- Holds the small servo that works a drone engine's throttle.
- Datum: x to the right of the middle line, y forward from the aircraft's rearmost point, z up from the chord plane.
- It stands on a 3 mm plywood floor whose top is at z −15. Aft of y 618 the floor is open, but for a tongue from x −42 to −22 under the rear screw. Holes for 2.9 mm tapping screws, driven from below, are at (−32, 598) and (−32, 628).
- The servo's shaft leans 25° to the floor, rising to the right, as the engine does. The arm's middle is at (−51.5, 625, 15.7).
- Servo body 23 × 12 mm; lug holes 29 mm apart. The shaft is 5.5 mm behind the body's middle. The lugs' rear face is 12 mm from the arm's plane, along the shaft.
- Free room: tank to y 583, firewall from y 653; two bolt heads, 8.5 mm across, stand out of the firewall to y 645.8, at x −36.0, z 7.5 and at x −26.7, z −12.5; a fuel fitting at x 0 needs 8 mm round it.
- The arm is 20 mm long; at stall, 0.45 N m, the rod pulls with 22.5 N along y.
- Engine shaking to 167 Hz. 200 a year.

The servo has to lean 25° on a level floor, and only 200 brackets are needed a year. Sintered nylon joins the flat foot and the slanted plate in one piece, without a mould or a bending tool.

The plate is 8 mm thick and stands along the rod's direction, so the 22.5 N acts parallel to its plane, where it is stiff. The rod runs 16 mm beside the plate's middle and so also twists it, with 0.36 N m; that makes less than 1 MPa, which the nylon bears easily. A window of 23.4 × 12.4 mm takes the servo's body with 0.4 mm of play. Two 1.7 mm pilots, 29 mm apart, take its screws. The plate ends at y 648.5, short of the firewall. Its upper part passes the upper bolt head with 1 mm to spare; its lower part stops at y 640, behind both heads.

The engine's shaking sets the plate's thickness. The servo with its arm and rod end, about 25 g, sits 34 mm above the foot on a section of 27.5 × 8 mm. With 1700 MPa for the nylon that gives 152 N/mm and about 390 Hz on a rigid floor, 2.3 times the engine's 167 Hz. A 5 mm plate would ring at about 200 Hz on the same rigid floor, only 1.2 times the engine's 167 Hz, and the plywood's give would bring it lower still. The plate reaches x −15 at the floor, 2 mm past the foot and 7 mm short of the room that the fuel fitting needs.

How much the plywood's give takes off those 390 Hz is not worked out, and a thicker plate does not stiffen the floor. So the first drive, screwed down in its aircraft, must be tapped sideways at the servo and must ring above 235 Hz, 1.4 times the engine's 167 Hz. If it rings lower, a second 3 mm layer of plywood must be glued under the floor and its tongue there, with 13 mm screws, and the drive tapped again.

The foot is 21 × 48 mm and 7 mm high. A 9.5 mm screw passes the 3 mm floor and bites 6.5 mm into it. Both screws come from below, so the whole drive can be taken out through the belly once the tank is out and the rod unpinned. The foot's edge at x −17 keeps clear of the fuel fitting.

The model, in CadQuery:

```python
"""Throttle bracket. Stands on the plywood floor and leans with the engine; its two screws are reached through the belly."""

import cadquery as cq

PLY = 3
FRAME_Z = -18
CYLINDER_Y, CYLINDER_TILT = 757, 25
CARB_Y = 48
BARREL_Z = 36
THROTTLE_X = -40
THROTTLE_LINK = 180
MINI_SHAFT, MINI_FLANGE, MINI_HOLES = 5.5, -10.5, 29
BRACKET_FOOT, BRACKET_SCREWS = ((-38, -17), (592, 640), 7), [(-32, y) for y in (598, 628)]
BRACKET_PLATE = 8  # at 5 mm the servo would ring too near the engine's shaking


def about(middle, size):
    return middle - size / 2, middle + size / 2


face, middle = THROTTLE_X - MINI_FLANGE + 1.5, CARB_Y - THROTTLE_LINK + MINI_SHAFT
xs, ys, high = BRACKET_FOOT
floor = FRAME_Z + PLY

left, right = about(middle, 36)
low, top = about(BARREL_Z, 18)
leg = ys[1] - CYLINDER_Y
plate = cq.Workplane("YZ", origin=(face, 0, 0))
upright = (
    plate.polyline([(left, -8), (leg, -8), (leg, low), (right, low), (right, top), (left, top)])
    .close()
    .extrude(BRACKET_PLATE)
    .cut(plate.moveTo(middle, BARREL_Z).rect(23.4, 12.4).extrude(BRACKET_PLATE))
    .cut(
        plate.pushPoints([(y, BARREL_Z) for y in about(middle, MINI_HOLES)])
        .circle(1.7 / 2)
        .extrude(BRACKET_PLATE)
    )
    .rotate((0, 0, 0), (0, 1, 0), -CYLINDER_TILT)
    .translate((0, CYLINDER_Y, 0))
)
below = cq.Workplane("XY", origin=(sum(xs) / 2, sum(ys) / 2, floor)).rect(100, 100).extrude(-50)

foot = (
    cq.Workplane("XY", origin=(sum(xs) / 2, sum(ys) / 2, floor))
    .rect(xs[1] - xs[0], ys[1] - ys[0])
    .extrude(high)
    .edges("|Z")
    .fillet(2)
)
screws = (
    cq.Workplane("XY", origin=(0, 0, floor))
    .pushPoints(BRACKET_SCREWS)
    .circle(2.3 / 2)
    .extrude(high)
)

result = upright.cut(below).union(foot).cut(screws)
```
